- Carries a small solenoid over the edge of a spinning toothed disc, so that its plunger can work a locking pin below. One piece serves two joint sizes.
- Datum: the solenoid's axis, at the flat aluminium seat under it, z = 0. The motor's axis lies 36 mm away in -x (large joint) or 25.5 mm (small).
- Solenoid: 13 mm across, M8 x 0.75 nose 3 mm long, resting at z = 6.5; rod 3.2 mm.
- Disc: z = 0.5 to 2.5, tips at radius 34.8 or 24.3 about the motor.
- Seat: 31 mm wide, between radii 27.5 and 44.5 or 17 and 34. It may be tapped, except within 5 mm of x = -2, y = 0.
- A circuit board starts at z = 12.
- The housing's wall stands round all this, at radius 55 or 35 about the motor.
- Load: a 30 N push by finger on the plunger.
- 1,800 a year.

The teeth must pass underneath, so this is a small table: a 3 mm top on two round feet 3.5 mm high. That leaves 1 mm over the disc.

The feet stand 12 mm to each side and 3 mm outward of the solenoid. In line with it, they would clear the large disc's tips by only √(36² + 12²) - 3 - 34.8 = 0.15 mm. Moved outward, they clear them by 3 mm. Each is 6 mm across and takes an M2.5 screw through a 2.9 mm hole.

The solenoid screws straight into the top, where 3 mm gives four turns of the fine thread. The top measures 13 x 31 mm. Its corners are rounded to 3.4 mm, which keeps them 0.5 mm off the small housing's wall; square ones would hit it. Beside the thread 5 mm of width is left in all, and a 30 N push over the 24 mm span bends it with 180 / 7.5 = 24 MPa.

It is milled from 6061-T6, and tumbled to take off the burrs.

CAD program (CadQuery, mm):

```python
"""Solenoid bridge."""

import cadquery as cq

CLEAR = {2.5: 2.9, 3: 3.4, 4: 4.5, 5: 5.5, 6: 6.6, 8: 9}
BRIDGE, BRIDGE_FOOT, BRIDGE_T, BRIDGE_FEET = (13, 31), 3.5, 3, [(3, -12), (3, 12)]


def make_solenoid_bridge():
    """Holds the solenoid over the toothed disc's edge"""
    feet = cq.Workplane("XY").pushPoints(BRIDGE_FEET).circle(3).extrude(BRIDGE_FOOT)
    return (
        cq.Workplane("XY", origin=(0, 0, BRIDGE_FOOT))
        .rect(*BRIDGE)
        .extrude(BRIDGE_T)
        .edges("|Z")
        .fillet(3.4)
        .union(feet)
        .faces(">Z")
        .workplane(origin=(0, 0, 0))
        .pushPoints(BRIDGE_FEET)
        .hole(CLEAR[2.5])
        .faces(">Z")
        .workplane(origin=(0, 0, 0))
        .hole(8)
    )


result = make_solenoid_bridge()
```
